This is the rear case half of a two-stick toy remote, 136 x 104 mm at the seam. Origin: bottom centre of the seam; y up, z toward the user.

- Front half: 4.2 mm spigots, 1.5 mm long, at (±58, 81) and (±49, 25), taking 2 x 8 mm screws.
- Circuit board: y 43 to 95, underside z −2.6, screw heads to −4.3.
- Four AA cells side by side, 14.5 x 50.5 mm at most, pitch 14.8 mm. Contact plates 0.3 mm thick; springs push up to 4.9 N a cell. Two plates have 2.4 mm solder lugs that must reach the board side.
- Cover: 1.5 mm thick, 63.4 mm wide, from y 14; hooks at x ±14.8, 2 mm screw at (0, 83).
- Phone holder at the top edge: 29 mm foot; 24 x 3 mm tongue with rounded corners at y 98 to 101, hooking at z −6.
- Shoulder keys 17 x 6.5 mm at (±47.5, 99.6), tilted 14°, centred on the seam.
- 60,000 a year.

The cells set the depth. With the board's screw heads at −4.3, the bay's floor lies at −6.7, and the outer face at −23 leaves room for cells and cover. The bay is 59.4 x 56.8 mm, enough for cells, plates and springs.

At worst the springs push each end wall with 4 × 4.9 = 20 N, which suits a 1.5 mm ABS wall. T-shaped ribs on those walls hold the contact plates without screws, and low ribs keep the cells apart. Two slots in the floor pass the lugs.

The cover lies in a recess with 0.2 mm of play; its hooks go through two windows under the edge. The case screws sit in deep 5 mm wells with their heads at −3, so 8 mm screws reach the front, and 4.4 mm recesses take its spigots.

A notch at the top takes the phone holder's foot. Its tongue passes a sleeve that narrows with its draft from 24.4 x 3.4 to about 24.0 x 3.0 mm, a close fit still to be tested, and hooks behind the end. The mould opens straight; its core reaches under the wall for the hooks.

The model, in CadQuery:

```python
"""Remote back."""

import math
import cadquery as cq

DRAFT = 1.0
PILOT = {1.4: 1.15, 1.7: 1.4, 2: 1.7}  # mouths of the cored holes for thread-forming screws
CLEAR = {1.4: 1.6, 1.7: 1.9, 2: 2.3}
REMOTE_W, REMOTE_H, REMOTE_CORNERS, REMOTE_WALL = 136, 104, (22, 34), 1.6
BACK, BAND = -23, -9
SHOULDER_AT, SHOULDER_TILT, SHOULDER = (47.5, 99.6), 14, (17, 6.5)
HOLDER_W = 30
HOLDER_Y = 103
SLEEVE_W, SLEEVE_Y, SLEEVE_END = 24, (98, 101), -6  # the phone holder's tongue goes through it and hooks behind its end
CASE_SCREWS = [(-58, 81), (58, 81), (-49, 25), (49, 25)]
AA_PITCH = 14.8
BAY_W = 59.4
BAY_Y = (20, 76.8)
BAY_FLOOR = -6.7
RIB_TOP = -15
DOOR_T, DOOR_LAP, DOOR_FOOT, DOOR_SCREW, DOOR_TABS = 1.5, 2, 14, 83, (-14.8, 14.8)
PLATE_W = 11.8
LUG_W = 2.4
LUG_X = (PLATE_W - LUG_W) / 2


def tan(angle):
    return math.tan(math.radians(angle))


def polar(r, angle):
    return r * math.cos(math.radians(angle)), r * math.sin(math.radians(angle))


def post(places, d, z0, z1, draft=DRAFT):
    """Round posts or holes, d across at z0, that narrow toward z1."""
    high = abs(z1 - z0)
    start, way = cq.Vector(0, 0, z0), cq.Vector(0, 0, 1 if z1 > z0 else -1)
    if draft:
        body = cq.Solid.makeCone(d / 2, d / 2 - high * tan(draft), high, start, way)
    else:
        body = cq.Solid.makeCylinder(d / 2, high, start, way)
    return cq.Workplane("XY").pushPoints(places).eachpoint(lambda loc: body.moved(loc))


def pilot(places, screw, mouth, floor):
    """The cored hole that a screw of that size forms its thread in."""
    return post(places, PILOT[screw], mouth, floor, 0.55)


def prism(xs, ys, z0, z1, draft=DRAFT, r=0):
    """A block over the spans xs and ys at z0, with corners of radius r, that narrows toward z1."""

    def outline(k):
        sketch = cq.Sketch().rect(abs(xs[1] - xs[0]) - 2 * k, abs(ys[1] - ys[0]) - 2 * k)
        return sketch.vertices().fillet(r - k).reset() if r else sketch

    base = cq.Workplane("XY", origin=(sum(xs) / 2, sum(ys) / 2, z0))
    if not draft:
        return base.placeSketch(outline(0)).extrude(z1 - z0)
    lean = abs(z1 - z0) * tan(draft)
    return base.placeSketch(outline(0), outline(lean).moved(cq.Location(cq.Vector(0, 0, z1 - z0)))).loft(ruled=True)


def about(size, middle=0):
    return middle - size / 2, middle + size / 2


def remote_ring(z, inset=0.0, lift=0.0):
    """The remote's outline, inset all round and moved up by lift."""
    w, h = REMOTE_W / 2, REMOTE_H
    outline = (
        cq.Sketch()
        .segment((7.5 - w, 0), (w - 7.5, 0))
        .arc((w - 7.5, 0), (w, 58), (w - 3.5, h - 8))
        .arc((w - 3.5, h - 8), (0, h), (3.5 - w, h - 8))
        .arc((3.5 - w, h - 8), (-w, 58), (7.5 - w, 0))
        .assemble()
        .vertices(">Y")
        .fillet(REMOTE_CORNERS[0])
        .reset()
        .vertices("<Y")
        .fillet(REMOTE_CORNERS[1])
        .reset()
        .wires()
        .val()
    )

    def inward(edge, t):
        at = edge.positionAt(t)
        square = edge.tangentAt(t).cross(cq.Vector(0, 0, 1))
        side = math.copysign(1, square.dot(cq.Vector(0, h / 2, 0) - at))
        return at + square * (side * inset) + cq.Vector(0, lift, z)

    return cq.Wire.assembleEdges([
        cq.Edge.makeLine(inward(e, 0), inward(e, 1)) if e.geomType() == "LINE"
        else cq.Edge.makeThreePointArc(inward(e, 0), inward(e, 0.5), inward(e, 1))
        for e in outline
    ])


def remote_skin(inset=0.0):
    """The remote's back as one solid, or the room that lies inset within it."""
    depth, edge, lift = BACK - BAND, 10, -0.35
    base, rings = abs(BAND) * tan(0.6), []
    c0, s0 = polar(1, 4)
    c1, s1 = polar(1, 84)
    for angle in range(4, 85, 10):
        c, s = polar(1, angle)
        k = (c0 - c) / (c0 - c1)
        rings.append(remote_ring(BAND + (depth + inset) * (s - s0) / (s1 - s0), base + inset + (edge - inset) * k, lift * (edge - inset) * k))
    rim = remote_ring(1, inset - tan(0.6)) if inset else remote_ring(0)
    band = cq.Solid.makeLoft([rim, rings[0]], True)
    return cq.Workplane(obj=band).union(cq.Workplane(obj=cq.Solid.makeLoft(rings)))


AA_X = [(k - 1.5) * AA_PITCH for k in range(4)]
AA_Y = sum(BAY_Y) / 2


def shoulder_holes():
    hole = prism(about(SHOULDER[0] + 0.4), about(SHOULDER[1] + 0.4), -4.5, 2, 0, SHOULDER[1] / 2).rotate((0, 0, 0), (1, 0, 0), -90)
    return [
        hole.rotate((0, 0, 0), (0, 0, 1), -side * SHOULDER_TILT).translate((side * SHOULDER_AT[0], SHOULDER_AT[1], 0))
        for side in (-1, 1)
    ]


def bay_room(grow=0.0):
    """The cells' bay, open to the back."""
    lean = (BAY_FLOOR - BACK + 1) * tan(0.6)
    return prism(about(BAY_W + 2 * (grow + lean)), (BAY_Y[0] - grow - lean, BAY_Y[1] + grow + lean), BACK - 1, BAY_FLOOR + grow, 0.6, 0.6 + grow)


def door_plate(grow, z0, z1):
    plate = prism(about(BAY_W + 2 * (DOOR_LAP + grow)), (DOOR_FOOT - grow, BAY_Y[1] + DOOR_LAP + grow), z0, z1, 2, 2.5 + grow)
    return plate.union(prism(about(10 + 2 * grow), (BAY_Y[1] - 5, DOOR_SCREW + 4.5 + grow), z0, z1, 2, 4 + grow))


def door_windows():
    return [prism(about(6.4, x), (DOOR_FOOT - 2.8, DOOR_FOOT + 4.3), BACK + REMOTE_WALL + 2.6, BACK + DOOR_T, 0) for x in DOOR_TABS]


floor = BACK + DOOR_T
hollow = (
    remote_skin(REMOTE_WALL)
    .cut(bay_room(1.5))
    .cut(door_plate(1.6, BACK, floor + 1.5))
    .cut(post(CASE_SCREWS, 7.8, BACK, 0, 0.6))
    .cut(post([(0, DOOR_SCREW)], 4.6, BACK, floor + 7.5))
    .cut(prism(about(HOLDER_W + 3), (HOLDER_Y - 1.6, REMOTE_H + 2), BACK, 0, 0.6))
    .cut(prism(about(SLEEVE_W + 3.4), (SLEEVE_Y[0] - 1.6, REMOTE_H + 2), BACK, SLEEVE_END, 0.6))
)

part = remote_skin().cut(hollow).cut(bay_room()).cut(door_plate(0.2, BACK - 0.1, floor))
for opening in door_windows() + shoulder_holes():
    part = part.cut(opening)
part = part.cut(prism(about(HOLDER_W), (HOLDER_Y - 0.2, REMOTE_H + 3), BACK, -3, 0.6))  # the phone holder's foot lies in this notch
part = part.cut(prism(about(SLEEVE_W + 0.4), (SLEEVE_Y[0] - 0.2, SLEEVE_Y[1] + 0.2), BACK, SLEEVE_END, 0.6, 0.6))
for y, way, places in ((BAY_Y[0], 1, (-2, -1, 1, 2)), (BAY_Y[1], -1, (-2, 0, 2))):  # T ribs that hold the contacts
    for x in (k * AA_PITCH for k in places):
        part = part.union(prism(about(2.6, x), (y - way * 0.6, y + way * 1.2), BAY_FLOOR + 0.5, RIB_TOP, 0.6))
        part = part.union(prism((max(x - 2.3, -BAY_W / 2 - 0.6), min(x + 2.3, BAY_W / 2 + 0.6)), (y + way * 0.55, y + way * 1.65), BAY_FLOOR + 0.5, RIB_TOP, 0.6))
for k in (-1, 0, 1):  # ribs between the cells
    part = part.union(prism(about(1.6, k * AA_PITCH), about(30, AA_Y), BAY_FLOOR + 0.5, BAY_FLOOR - 4, 0.6))
for x in AA_X[::3]:  # the terminals' solder lugs pass the floor
    part = part.cut(prism(about(LUG_W + 0.6, x - LUG_X), (BAY_Y[0], BAY_Y[0] + 1), BAY_FLOOR, BAY_FLOOR + 1.6, 0))
part = (
    part.cut(post(CASE_SCREWS, 5, BACK - 1, -3, 0.6))
    .cut(post(CASE_SCREWS, CLEAR[2], -3, 0, 0))
    .cut(post(CASE_SCREWS, 4.4, 0, -1.5))
    .cut(pilot([(0, DOOR_SCREW)], 2, floor, floor + 7.5))
)

result = part
```
